Each footplate of a leg exerciser swings freely on an axle. A stop must catch it on the heel side, so that it waits at a fixed angle for the user's foot.

- The axle is 24.96 mm in diameter and does not turn against the lever that carries it. It may be machined to suit the stop.
- The plate's flat underside runs 23 mm from the axle's centre line.
- Two lugs hang from the plate, about 66 mm apart. The stop sits between them and goes on from the axle's end.
- From the stop, the plate must be free to swing about 50° the other way.
- A user may press with 400 N on the heel, 130 mm behind the axle.
- The stop may not slip round the axle.
- 240 a year, indoors.

The heel load makes 400 N × 130 mm = 52 N m, which the stop must pass into the axle. A set screw could slip, so a 6 mm pin goes through stop and axle. It sees 52 N m / 25 mm = 2.1 kN at each of its two shear planes.

The stop is a flat plate with a round hub and a nose. The hub's radius is 20 mm, so the footplate's underside clears it by 3 mm as it swings. The nose is rounded to 8 mm, with its centre 41 mm from the axle. It touches the plate 38 mm behind the axle, where the force is 52 / 0.038 = 1.4 kN.

I cut it by laser from 12 mm S235. That leaves 3 mm of steel on each side of the pin hole. The bore is reamed to 25 mm for a close fit, and the pin hole is drilled square to the nose.

The part in CadQuery (millimetres):

```python
"""Heel stop. A collar pinned to the axle between a footplate's lugs; the plate rests on its nose, ready for the foot."""

import math
import cadquery as cq


def sin(angle):
    return math.sin(math.radians(angle))


def cos(angle):
    return math.cos(math.radians(angle))


def polar(radius, angle, centre=(0, 0)):
    return centre[0] + radius * cos(angle), centre[1] + radius * sin(angle)


PEDAL_D = 25
HEEL_STOP_D = 40
HEEL_STOP_T = 12
HEEL_STOP_REACH = 41
HEEL_STOP_NOSE = 8
CROSS_PIN_D = 6

# The angle of the outward normal of the upper flank, tangent to collar and nose
normal = math.degrees(math.acos((HEEL_STOP_D / 2 - HEEL_STOP_NOSE) / HEEL_STOP_REACH))
nose = (HEEL_STOP_REACH, 0)

collar = (
    cq.Workplane("XY")
    .moveTo(*polar(HEEL_STOP_D / 2, normal))
    .threePointArc((-HEEL_STOP_D / 2, 0), polar(HEEL_STOP_D / 2, -normal))
    .lineTo(*polar(HEEL_STOP_NOSE, -normal, nose))
    .threePointArc((HEEL_STOP_REACH + HEEL_STOP_NOSE, 0), polar(HEEL_STOP_NOSE, normal, nose))
    .close()
    .extrude(HEEL_STOP_T)
)
bore = cq.Workplane("XY").circle(PEDAL_D / 2).extrude(HEEL_STOP_T)
cross_pin = (
    cq.Workplane("XZ", origin=(0, 0, HEEL_STOP_T / 2))
    .circle(CROSS_PIN_D / 2)
    .extrude(HEEL_STOP_D, both=True)
)

result = collar.cut(bore).cut(cross_pin)
```
